This is the top plate of a hexacopter's hub; we need 10 a year. From the hub's centre, with x along the gas cylinder and arms every 60° from x, it takes M3 clamp bolts at 72 and 122 mm along each arm, 17 mm either side. Four M4 cradle posts stand at (±80, ±22). The dome's M3 screws lie at radius 143, midway between arms. Rubber dampers with 7 mm necks, for 1.5 mm sheet, sit at radius 57.5 at 30, 150, 210 and 330°. A mast at (0, 82) has three 2.2 mm screws on a 10 mm radius, at 30, 150 and 270°.

A 96 mm round circuit board underneath must lift out upward, and its six arm plugs, 10 mm wide and reaching radius 60, are pulled from above. The dome's inside radius is 152 mm here. A hard landing brings 62 N m from each arm into this plate and its partner, 31.5 mm away between mid-planes.

A flat plate full of holes, ten a year, is laser work. I take 7075-T6, 1.52 mm thick to suit the dampers, and anodise it.

The outline follows the load: a lobe 48 mm wide at each arm, with a small ear between arms for each dome screw. The ears reach 148.5 mm, inside the dome. A 100 mm opening lets the board out, and six slots 22 mm wide, reaching radius 67, uncover the plugs.

Windows between the arms remove idle metal and leave a strip 56 mm wide along each arm. The window behind the mast is cut short to keep metal under its foot. The landing couple puts 62 / 0.0315 = 1,970 N into the plate at an arm. If all six arms land alike, the same force runs round the hub. Its narrowest section is at a damper hole, with 9 mm of metal between the board's opening and a window; over 9 × 1.52 mm that is 144 MPa. Bending adds to it, so a hard landing has to be tested.

CAD program (CadQuery, mm):

```python
"""Upper plate."""

from math import atan2, cos, degrees, hypot, radians, sin, tan
import cadquery as cq

ARMS = 6
ARM_STEP = 360 / ARMS
M3_CLEAR = 3.4
M4_CLEAR = 4.5
THIN = 1.52
BOARD_HOLE = 2.4
CLAMP_BOLTS = 34
ROOT_CLAMPS = (72, 122)
HUB_R, HUB_LOBE, HUB_STRIP = 130, 24, 28
BETWEEN = (30, 150, 210, 330)  # the four gaps between arms that flank the x axis
PDB_R = 48
PLUG_SLOT = (67, 22)  # reach and width of the openings over the arms' plugs
DAMPER_R = 57.5
DAMPER_NECK = 7
GNSS_Y = 82
MAST_SCREW_R = 10
DOME_SCREW_R = 143
BAND_X = 80
POST_Y = 22


def polar(radius, angle):
    return radius * cos(radians(angle)), radius * sin(radians(angle))


def turned(point, angle):
    return polar(hypot(*point), degrees(atan2(point[1], point[0])) + angle)


def both_sides(half):
    """A closed outline from its half above the x axis."""
    return [*[(x, -y) for x, y in half], *half[::-1]]


def corners(width, height):
    return [(i * width / 2, j * height / 2) for i in (-1, 1) for j in (-1, 1)]


def rounded_polygon(points, radius):
    return cq.Workplane("XY").polyline(points).close().extrude(THIN).edges("|Z").fillet(radius)


def rounded_slot(x, length, width, radius):
    return cq.Workplane("XY").center(x, 0).rect(length, width).extrude(THIN).edges("|Z").fillet(radius)


def hub_outline():
    points = []
    for k in range(ARMS):
        points += [turned((HUB_R, side * HUB_LOBE), k * ARM_STEP) for side in (-1, 1)]
        ear = ((HUB_R - 4, -15), (DOME_SCREW_R + 5.5, -5.5), (DOME_SCREW_R + 5.5, 5.5), (HUB_R - 4, 15))
        points += [turned(p, (k + 0.5) * ARM_STEP) for p in ear]
    return rounded_polygon(points, 4)


def hub_window(start, end):
    """An opening between two arms, its sides parallel to them."""
    half = lambda r: (r - 2 * HUB_STRIP) * tan(radians(ARM_STEP / 2))
    return rounded_polygon(both_sides([(start, half(start)), (end, half(end))]), 3)


ROOT_BOLTS = [turned((r, side * CLAMP_BOLTS / 2), k * ARM_STEP) for k in range(ARMS) for r in ROOT_CLAMPS for side in (-1, 1)]
DAMPERS = [polar(DAMPER_R, a) for a in BETWEEN]
DOME_SCREWS = [polar(DOME_SCREW_R, (k + 0.5) * ARM_STEP) for k in range(ARMS)]
POSTS = corners(2 * BAND_X, 2 * POST_Y)
MAST_SCREWS = [polar(MAST_SCREW_R, angle) for angle in (30, 150, 270)]

plate = hub_outline()

clamp_opening = rounded_slot(sum(ROOT_CLAMPS) / 2 + 2, 30, 26, 6)
plug_opening = rounded_slot(PLUG_SLOT[0] / 2, *PLUG_SLOT, 4)
for k in range(ARMS):
    for opening in (clamp_opening, plug_opening):
        plate = plate.cut(opening.rotate((0, 0, 0), (0, 0, 1), k * ARM_STEP))

for angle in (*BETWEEN, 270):
    plate = plate.cut(hub_window(66, 112).rotate((0, 0, 0), (0, 0, 1), angle))
plate = plate.cut(hub_window(100, 112).rotate((0, 0, 0), (0, 0, 1), 90))

# the distribution board, unplugged, lifts out through it
plate = plate.cut(cq.Workplane("XY").circle(PDB_R + 2).extrude(THIN))

holes = (
    (ROOT_BOLTS + DOME_SCREWS, M3_CLEAR),
    (DAMPERS, DAMPER_NECK),
    (POSTS, M4_CLEAR),
    ([(x, GNSS_Y + y) for x, y in MAST_SCREWS], BOARD_HOLE),
)
for points, diameter in holes:
    plate = plate.cut(cq.Workplane("XY").pushPoints(points).circle(diameter / 2).extrude(THIN))

result = plate
```
